A 30 mm steel bed, which carries the slides and spindles of a winding machine, rests on the corners of a welded base, and each corner post of that base needs a closed top for the bed to sit on and be held down to. The post is a mild steel tube, 60 mm square with 4 mm walls and 6 mm corner radii; on its axis an M12 screw comes down through the bed and reaches 13 mm below the bed's underside. All supports must end in one plane although welding distorts the base, up to 3.7 kN may rest on one corner, enclosure posts stand 35 mm from the axis on two sides, and 400 pieces a year are wanted.

The tube's 4 mm wall offers neither a seat nor a thread, so a plate closes it. I take S235, which welds to the tube, and laser-cut it, since the outline is a plain square.

At 58 mm square with 5 mm corners it leaves a step of 1 mm all round on the tube, which gives the weld a corner to start in but is too narrow to hold it: a bead 3 mm wide stands out about 2 mm past the tube's faces. The enclosure posts are 35 - 30 = 5 mm from those faces, so the bead clears them by 3 mm.

The finished thickness is 15 mm: the M12 screw gets its 13 mm of thread, with 2 mm to spare. The blank starts 1 mm thicker. It is faced, drilled and tapped only after the base is welded, because heat would pull a finished face out of plane and shift the thread.

The load is light for such a seat: 3,700 N on about 3,200 mm² is 1.2 N/mm².

The part in build123d (millimetres):

```python
"""Leg cap."""

from functools import cache
from build123d import *

UP = (0, 0, 1)
RIGHT = (1, 0, 0)
BACK = (0, 1, 0)
CUT = Mode.SUBTRACT
TUBE = 60
PAD_T = 15
STEEL = "mild steel S235"
GREY = "#c9cbcc paint"


def frame(origin, z=UP, x=None):
    return Plane(origin=tuple(origin), z_dir=tuple(z), x_dir=x).location


def rectangle(u0, u1, v0, v1, r=0):
    return [(u0, v0, r), (u1, v0, r), (u1, v1, r), (u0, v1, r)]


def centred(w, h, r=0, u=0, v=0):
    return rectangle(u - w / 2, u + w / 2, v - h / 2, v + h / 2, r)


def outline(plane, corners):
    """A sketch through corners (u, v) or (u, v, radius)."""
    with BuildSketch(plane) as sketch:
        Polygon(*[c[:2] for c in corners], align=None)
        for u, v, r in (c for c in corners if len(c) > 2 and c[2]):
            fillet(sketch.vertices().sort_by_distance((u, v, 0))[0], r)
    return sketch.sketch


def prism(axis, corners, start, end, mode=Mode.ADD):
    """An outline drawn along x (corners in y, z), y (x, z) or z (x, y)."""
    plane, way = {"x": (Plane.YZ.offset(start), RIGHT), "y": (Plane.XZ.offset(-start), BACK), "z": (Plane.XY.offset(start), UP)}[axis]
    extrude(outline(plane, corners), amount=end - start, dir=way, mode=mode)


def boss(points, way, d, length, mode=Mode.ADD):
    with Locations(*[frame(p, way) for p in points]):
        Cylinder(d / 2, length, align=(Align.CENTER, Align.CENTER, Align.MIN), mode=mode)


def disc(d, z0, z1, mode=Mode.ADD):
    boss([(0, 0, z0)], UP, d, z1 - z0, mode)


PIECES = {}


def listed(name, entry):
    PIECES[name] = entry
    return cache


def made(name, material, finish, **more):
    return listed(name, {"folder": name.lower().replace(" ", "_"), "material": material, "finish": finish, **more})


@made("Leg cap", STEEL, GREY)
def make_leg_cap():
    with BuildPart() as part:
        prism("z", centred(TUBE - 2, TUBE - 2, 5), 0, PAD_T)
        disc(12, 0, PAD_T, CUT)
    return part.part


result = make_leg_cap()
```
